An aimed camera unit of 1.2 kg needs a platform on a light frame over a robot's nose. The frame has two parallel hoops of 10 mm aluminium rod, 140 mm apart between centres. Their top runs are straight from x = −587 to −461 mm, with their underside 560 mm above the ground. The unit's drive has a flat base from x = −581 to −519 mm, 46 mm wide and central between the hoops, which must sit at that same height. It has M4 threads on the centre line at x = −569 and −533 mm, open from below. The drive can twist with 4 N m, and shocks reach 3 g. Another camera's top lies at 535 mm. It is exposed to rain. Make three a year.

The drive's base is level with the undersides of the rods, so the platform hangs below them and needs no step or fold. It is a flat plate of 5052-H32, 87 × 150 mm, welded to both hoops.

It reaches to the outer edge of each rod, so there is a line of contact to weld on both sides. Its front edge starts where the rods become straight, because further forward they curve down through its level.

Three millimetres is more than strength asks. At 3 g the unit bends the plate with 35 N over 140 mm, which gives about 9 MPa. The thickness gives the camera a stiff base and stands the heat of welding to a 10 mm rod. It also leaves 22 mm above the lower camera, enough for the screw heads.

Two 4.5 mm holes take the drive's screws. The plate is laser-cut, tumbled and painted with the frame.

The part in build123d (millimetres):

```python
"""Nose shelf. It hangs under both hoops, and carries the pan servo.

x runs to the rear, as in the brief; y = 0 is midway between the hoops, and z = 0 is the plate's top, 560 mm above the ground.
"""

from build123d import *

CLEAR = {3: 3.4, 4: 4.5, 5: 5.5, 6: 6.6, 8: 9, 10: 11, 12: 12.5, 16: 16.5, 22: 22.5}
THIN = 3
STAND_HALF = 70
SHELF_X = (-587, -500)
HOOP_D = 10
AIM_X = -555
DOWN = (Align.CENTER, Align.CENTER, Align.MAX)


def holes(d, depth, *places):
    with Locations(*places):
        Cylinder(d / 2, depth, align=DOWN, mode=Mode.SUBTRACT)


def rounded(length, width, radius, x=0, y=0):
    with BuildSketch() as shape, Locations((x, y)):
        RectangleRounded(length, width, radius)
    return shape.sketch


def along_z(sketch, z0, z1, mode=Mode.ADD):
    extrude(Plane.XY.offset(z0) * sketch, z1 - z0, dir=(0, 0, 1), mode=mode)


SERVO_SCREWS = [(-14, 0), (22, 0)]

with BuildPart() as shelf:
    along_z(rounded(SHELF_X[1] - SHELF_X[0], 2 * STAND_HALF + HOOP_D, 4, sum(SHELF_X) / 2), -THIN, 0)
    holes(CLEAR[4], THIN, *[(AIM_X + x, y) for x, y in SERVO_SCREWS])

result = shelf.part
```
